The ram is the vertical slide of a laser cladding machine: it carries its head and a 20 kg load and moves 500 mm. Make it light, since a motor brake holds it. 20 a year.

Heights are from its lower edge, widths from its middle.

Back:
- two size 20 rails at ±90, 840 mm long, M5 screws every 60 mm from 100 to 880
- a ball screw drive whose blocks are 104 mm wide, each held by two M8: at ±35, heights 58 and 674, and at ±43, height 755. Rails and screw must lie parallel.

Front:
- the head, on four M8 at ±35, heights 90 and 150, and two 8 mm dowels at ±35, height 120
- a cable chain, on two M5 at -20 and 100, height 979
- a powder splitter, on two M4 at -111 and -59, height 330

Cables cross from front to back near the motor and both limit switches. A sheet cover fixes to both sides, on four M4 each, 6 mm behind the front face, at heights 60, 360, 660 and 960. A bellows keeps powder off the rails and screw; its foot fixes to the lower edge, on two M4 at ±90, midway through the thickness. Metal powder is everywhere.

Nearly everything bolts to two faces of one slide, so a flat plate serves better than a box. In 6061 at 266 x 30 x 1,010 mm it weighs 22 kg; steel would weigh 63, and the brake would have to hold it.

Parallelism comes from two low ribs on the back, 2 mm high, between 52 and 80 mm from the middle. Their inner flanks form the channel for the drive's blocks, and their outer flanks are the shoulders for the rails. The router cuts all four flanks and the seats in one holding, so the fitter pushes the rails against their shoulders and all three blocks against the same side of the channel, which is 0.15 mm wider than they are, and needs no gauge.

The 30 mm thickness gives the rails' M5 threads 13 mm of depth, and leaves enough edge for M4 threads that hold the cover at the sides. The head's dowels press into the plate, so a head can come off and return to its place. Three holes, two of 22 and one of 5 mm, pass the cables. The 5 mm hole opens into the bellows, so it is only 1 mm wider than the lower limit switch's 4 mm cable, which is threaded through before its end is wired: a 13 mm hole would leave 4.5 mm all round for powder to reach the screw. Once the cable is in, the fitter closes the last 0.5 mm all round with neutral-cure silicone sealant, which gives off no acid to rust the screw. The plate is anodised.

The part in FreeCAD (millimetres):

```python
"""Ram."""

import math
import FreeCAD as App
import Part
from FreeCAD import Vector

PY = Vector(0, 1, 0)
NY = Vector(0, -1, 0)
UP = Vector(0, 0, 1)
PITCH = {3: 0.5, 4: 0.7, 5: 0.8, 6: 1, 8: 1.25, 10: 1.5, 12: 1.75, 16: 2, 20: 2.5, 24: 3}
CLEAR = {3: 3.4, 4: 4.5, 5: 5.5, 6: 6.6, 8: 9, 10: 11, 12: 13.5, 16: 17.5, 20: 22}
TIGHT = 0.02  # interference of a bearing's turning ring, a bush or a pin


def grid(xs, ys, zs):
    return [(x, y, z) for x in xs for y in ys for z in zs]


def both(v, middle=0):
    return (middle - v, middle + v)


def row(count, pitch, middle=0):
    return [middle + (k - (count - 1) / 2) * pitch for k in range(count)]


BEAM_TOP = 1955
BEAM_T, BEAM_TOP_T, BEAM_WEB = 8, 20, 247
BEAM_Z = BEAM_TOP - BEAM_TOP_T - BEAM_WEB - BEAM_T
TROUGH_T = 3
GUIDES = {30: (28, 26, 20.5, 80, 8, 14, 12, 45, 6, 60, 97, 70, 40, 40, 10),
          25: (23, 22, 16.6, 60, 6, 11, 9, 40, 5.5, 48, 84, 58, 35, 35, 8),
          20: (20, 17.5, 14.6, 60, 5, 9.5, 8.5, 30, 4.6, 44, 77, 50, 36, 32, 6)}
LAND = 2
HEAD_X = 1265  # the nozzle's place along the work
SHELF_T = 8
BLOCK_HALF = 52
FOOT_XS = both(35)
BUFFER_X = 42
MOTOR_FOOT_XS = both(43)
CHANNEL_PLAY = 0.15
CHANNEL_HALF = BLOCK_HALF + CHANNEL_PLAY / 2  # motor plate and bearing blocks stand in one channel, milled in one holding with the rails' seats
PAIR_WIDE, PAIR_PROUD = 22, 0.2  # the bearing pair stands proud of its block, so that the cap clamps it
FIXED_Z = (PAIR_PROUD - PAIR_WIDE, 3)
FLOAT_Z = (597, 617)
MOTOR_PLATE_Z = (-98, -82)
FOOT_ZS = [sum(z) / 2 for z in (MOTOR_PLATE_Z, FIXED_Z, FLOAT_Z)]
RAM_HALF, RAM_Y, RAM_Z, RAM_LONG = 133, (90, 120), 1505, 1010
RAIL_XS = both(90)
Z_RAIL_MIDDLE = 490
Z_RAIL_HOLES = row(14, GUIDES[20][3])
Z_SCREW_TOP = 665
RAM_WAYS = ((-38, 985, 22), (40, 720, 22), (BUFFER_X, 20, 5))  # cable holes: x, z and diameter; the lowest opens into the bellows, and is sealed round its cable
RIB_XS = (CHANNEL_HALF, RAIL_XS[1] - GUIDES[20][0] / 2)  # two low ribs on the ram's back, between drive and rails
SHROUD_SCREW_Y, SHROUD_SCREW_ZS = 96, row(4, 300, 510)
TIP_Z = 1150
HEAD_SCREWS, HEAD_DOWELS = grid(both(35), [RAM_Y[0]], (445, 505)), grid(both(35), [RAM_Y[0]], [475])
SPLITTER_AT = (-85, 330)
CHAIN = (55, 100, 40, 8, 60)
CHAIN_EAR_T = 4
LINK, _, CHAIN_HIGH, _, CHAIN_EAR = CHAIN
X_CHAIN_START = (2085, BEAM_Z + TROUGH_T + CHAIN_EAR_T + CHAIN_HIGH / 2)
X_CHAIN_TURNS = [0] * 13 + [12] * 15 + [0] * 7 + [-2, -2] + [0] * 12 + [2, 2, 0]
ARCH_X = HEAD_X + 40
ARCH_TURNS = [0] * 2 + [-12] * 6 + [-3] * 6 + [0] * 12 + [-6] + [-12] * 4 + [-13] * 6 + [-12] * 4 + [0] * 2


def pins(start, heading, turns, link=LINK):
    """A chain's pins in its plane, each with the heading of the link that leaves it."""
    out, (u, v) = [], start
    for turn in [*turns, 0]:
        heading += turn
        out.append((u, v, heading))
        u, v = u + link * math.cos(math.radians(heading)), v + link * math.sin(math.radians(heading))
    return out


EAR_OFF, X_PINS = CHAIN_HIGH / 2 + CHAIN_EAR_T, pins(X_CHAIN_START, 0, X_CHAIN_TURNS)
SHELF_Z = X_PINS[-1][1] + EAR_OFF
ARCH_START = (RAM_Y[0] - EAR_OFF, SHELF_Z + SHELF_T + EAR_OFF - pins((0, 0), 90, ARCH_TURNS)[-1][1])
RAM_EARS = grid(both(CHAIN_EAR, ARCH_X), [RAM_Y[0] - CHAIN_EAR_T], [ARCH_START[1] + LINK / 2])


def block(x, y, z):
    return Part.makeBox(abs(x[1] - x[0]), abs(y[1] - y[0]), abs(z[1] - z[0]), Vector(min(x), min(y), min(z)))


def rods(points, way, d, length):
    return [Part.makeCylinder(d / 2, length, Vector(*p), way) for p in points]


def drill(shape, points, way, d, depth):
    return shape.cut(rods(points, way, d, depth))


def tap(shape, points, way, m, depth):
    """Blind tapped holes, drilled three pitches deeper than their thread."""
    shape = drill(shape, points, way, m, depth)
    return drill(shape, points, way, round(m - PITCH[m], 1), depth + 3 * PITCH[m])


def shifted(points, x=0, y=0, z=0):
    return [(p[0] + x, p[1] + y, p[2] + z) for p in points]


DRIVE_FEET = [(x, z) for z, xs in zip(FOOT_ZS, (MOTOR_FOOT_XS, FOOT_XS, FOOT_XS)) for x in xs]
Z_RAIL_SCREWS = grid(RAIL_XS, [RAM_Y[1]], [Z_RAIL_MIDDLE + z for z in Z_RAIL_HOLES])
Z_FEET = [(x, RAM_Y[0], Z_SCREW_TOP - z) for x, z in DRIVE_FEET]
SPLITTER_SCREWS = grid(both(26, SPLITTER_AT[0]), [RAM_Y[0]], [SPLITTER_AT[1]])
Z_FOOT_SCREWS = grid(both(90), [sum(RAM_Y) / 2], [0])

thick = RAM_Y[1] - RAM_Y[0]
ram = block(both(RAM_HALF), RAM_Y, (0, RAM_LONG))
for side in (1, -1):
    ram = ram.fuse(block([side * x for x in RIB_XS], (RAM_Y[1], RAM_Y[1] + LAND), (0, RAM_LONG)))
ram = ram.removeSplitter()
ram = tap(ram, Z_RAIL_SCREWS, NY, 5, 13)
ram = drill(ram, Z_FEET + shifted(HEAD_SCREWS, z=TIP_Z - RAM_Z), PY, CLEAR[8], thick)
ram = drill(ram, shifted(HEAD_DOWELS, z=TIP_Z - RAM_Z), PY, 8 - TIGHT, thick)
for x, z, d in RAM_WAYS:
    ram = drill(ram, [(x, RAM_Y[0], z)], PY, d, thick)
ram = tap(ram, Z_FOOT_SCREWS, UP, 4, 11)
ram = tap(ram, shifted(RAM_EARS, -HEAD_X, CHAIN_EAR_T, -RAM_Z), PY, 5, 10)
ram = tap(ram, SPLITTER_SCREWS, PY, 4, 10)
for side in (1, -1):
    ram = tap(ram, grid([side * RAM_HALF], [SHROUD_SCREW_Y], SHROUD_SCREW_ZS), Vector(-side, 0, 0), 4, 11)

result = ram
Part.show(result)
```
